The middle finger of a prosthetic hand ends in a bare metal core. It needs a soft fingertip that grips, and that a workshop can replace by hand.

- The core is flat, 7.2 mm thick. Its shank is 4.8 mm deep.
- Round the joint axis the core has a hub, 8 mm across. Beside it is a boss for a link's pin, 4.8 mm across, centred 3.3 mm from the axis towards the tip and 4 mm towards the palm.
- From the finger's middle joint the shank rises 8° towards the palm for 21 mm, then bends up another 20°.
- It ends in a round bulb, 5.8 mm across, centred 11 mm past the bend.
- The joint folds by 100°, so the first 5 mm from its axis must stay free.
- The fingertip may reach at most 41 mm from the joint axis.
- It presses on objects with 4.4 N and sometimes takes 50 N.
- Skin contact, dust, splashes.
- One per hand, 150 a year.

Replacing it by hand over a bulb thicker than the shank calls for a material that stretches. Silicone does that and grips well. I press it in two mould halves round a loose core shaped like the metal one.

The inside copies the metal core exactly. Once the cover has snapped over the 5.8 mm bulb, it closes on the neck behind. That step is only 0.5 mm a side, and with friction near 1 an object drawn out of a hard grip can pull at the cover with almost the full 50 N. So the cover goes on over a film of silicone adhesive, which keeps it on and peels off when the cover is replaced. The core's flat sides keep it from turning.

Outside, the sections lie between an ellipse and a rectangle, up to 13.8 mm wide, and follow the core's bend. That leaves about 3 mm of silicone round the bulb and 3.6 mm in front of the bulb, enough to yield round an object. The rim starts 5.3 mm from the joint axis, clear of the fold. The round end reaches about 38 mm.

CAD program (build123d, mm):

```python
"""Long tip cover."""

import math
from build123d import *

CUT = Mode.SUBTRACT
CORNER_R = 2.1  # inside corners of milled outlines
CURL_PIN, CURL_BOSS_R = (-3.3, 4), 2.4  # the core's boss for a link's pin, (y, z) from the middle joint: y towards the wrist, z towards the palm
LUG_W = 7.2
CORE_HUB_R = 4
TIP_RIM = 5.3
TIP_KNEE = {"standard": 16, "long": 21}  # middle joint to the fixed bend
TIP_RISE, TIP_BEND = 8, 20
TIP_ROWS = [(4, 6.8, 6.1), (10.5, 6.9, 5.8)]  # past the bend, half width, half height
TIP_ROOT, TIP_DOME, TIP_FULL = (6.7, 6.2), 7, 2.5
SHANK_HALF, BULB_R, BULB_AT = 2.4, 2.9, 11  # the cover snaps over the bulb


def across(x=0):
    """Sketch plane for (y, z); it extrudes towards +x."""
    return Plane.YZ.offset(x)


def polar(length, angle, start=(0, 0)):
    return start[0] + length * math.cos(math.radians(angle)), start[1] + length * math.sin(math.radians(angle))


def heading(a, b):
    return math.degrees(math.atan2(b[1] - a[1], b[0] - a[0]))


def closed(plane, runs):
    """A face through sharp points and three-point arcs, joined by lines."""
    edges = []
    for run, following in zip(runs, runs[1:] + runs[:1]):
        if len(run) == 3:
            edges.append(Edge.make_three_point_arc(*run))
        if math.dist(run[-1], following[0]) > 1e-6:
            edges.append(Edge.make_line(run[-1], following[0]))
    face = Face(Wire(edges))
    return plane * (face if face.normal_at().Z > 0 else -face)


def belt(plane, circles):
    """The tangent outline, anticlockwise, round circles (u, v, radius); a negative radius is a hollow, 0 a corner."""
    ways = [heading(a, b) - math.degrees(math.asin((b[2] - a[2]) / math.dist(a[:2], b[:2]))) for a, b in zip(circles, circles[1:] + circles[:1])]
    runs = []
    for circle, way_in, way_out in zip(circles, ways[-1:] + ways[:-1], ways):
        turn = (way_out - way_in) % math.copysign(360, circle[2])
        runs.append([polar(circle[2], way_in - 90 + turn * share, circle) for share in ((0, 0.5, 1) if circle[2] else (0,))])
    return closed(plane, runs)


def oval(plane, a, b, full, below=None):
    """A section between an ellipse (full = 2) and a rectangle; below, if its lower half is fuller."""
    ways = [(*polar(1, angle), below if below and 180 < angle < 360 else full) for angle in range(90, 450, 15)]
    points = [(a * u / (reach := (abs(u) ** n + abs(v) ** n) ** (1 / n)), b * v / reach) for u, v, n in ways]
    return plane * Face(Wire([Edge.make_spline([Vector(p) for p in points], periodic=True, parameters=list(range(len(points) + 1)))]))


def faired(rows, count):
    """Rows at even steps on curves that pass through the given ones without overshooting."""
    steps = [math.dist(a[:5], b[:5]) for a, b in zip(rows, rows[1:])]
    rates = [[(v - u) / h for u, v in zip(a, b)] for a, b, h in zip(rows, rows[1:], steps)]
    slopes = [rates[0], *([2 * p * q / (p + q) if p * q > 0 else 0 for p, q in zip(a, b)] for a, b in zip(rates, rates[1:])), rates[-1]]
    out = []
    for i in range(count):
        s, k = i * sum(steps) / (count - 1), 0
        while k < len(steps) - 1 and s > steps[k]:
            s, k = s - steps[k], k + 1
        t, h = s / steps[k], steps[k]
        out.append([(1 + 2 * t) * (1 - t) ** 2 * a + t * (1 - t) ** 2 * h * p + t * t * (3 - 2 * t) * b + t * t * (t - 1) * h * q for a, b, p, q in zip(rows[k], rows[k + 1], slopes[k], slopes[k + 1])])
    return out


def domed(rows, depth):
    """Rows (along, half width, half height) with a round end added."""
    along, a, b = rows[-1]
    return rows + [(along + depth * rise, a * size, b * size) for size, rise in (polar(1, angle) for angle in (20, 40, 58, 73, 84))]


def tip_spine(knee, along):
    """(y, z) of a point on the end segment, measured from its fixed bend."""
    return polar(along, 180 - TIP_RISE - TIP_BEND * (along > 0), polar(knee, 180 - TIP_RISE))


def core_profile(knee):
    up, neck = 90 - TIP_RISE - TIP_BEND, tip_spine(knee, BULB_AT - 4.5)
    hollow = SHANK_HALF + CORNER_R
    return belt(across(), [(0, 0, CORE_HUB_R), (*CURL_PIN, CURL_BOSS_R), (*polar(hollow, 90 - TIP_RISE, tip_spine(knee, 8.5 - knee)), -CORNER_R),
                           (*polar(SHANK_HALF + 8, up + TIP_BEND / 2, tip_spine(knee, 0)), -8), (*polar(hollow, up, neck), -CORNER_R), (*tip_spine(knee, BULB_AT), BULB_R),
                           (*polar(-hollow, up, neck), -CORNER_R), (*tip_spine(knee, 0), SHANK_HALF)])


def tip_sections(knee):
    rows = [(-TIP_RIM, 0.6, *TIP_ROOT, 0), (*tip_spine(knee, -4), *TIP_ROOT, math.radians(TIP_RISE))]
    rows += [(*tip_spine(knee, along), a, b, math.radians(TIP_RISE + TIP_BEND)) for along, a, b in domed(TIP_ROWS, TIP_DOME)]
    return [oval(Plane((0, y, z), (-1, 0, 0), (0, -math.cos(rise), math.sin(rise))), a, b, TIP_FULL) for y, z, a, b, rise in faired(rows, 22)]


knee = TIP_KNEE["long"]

with BuildPart() as cover:
    loft(tip_sections(knee))
    extrude(core_profile(knee), LUG_W / 2, both=True, mode=CUT)

result = cover.part
```
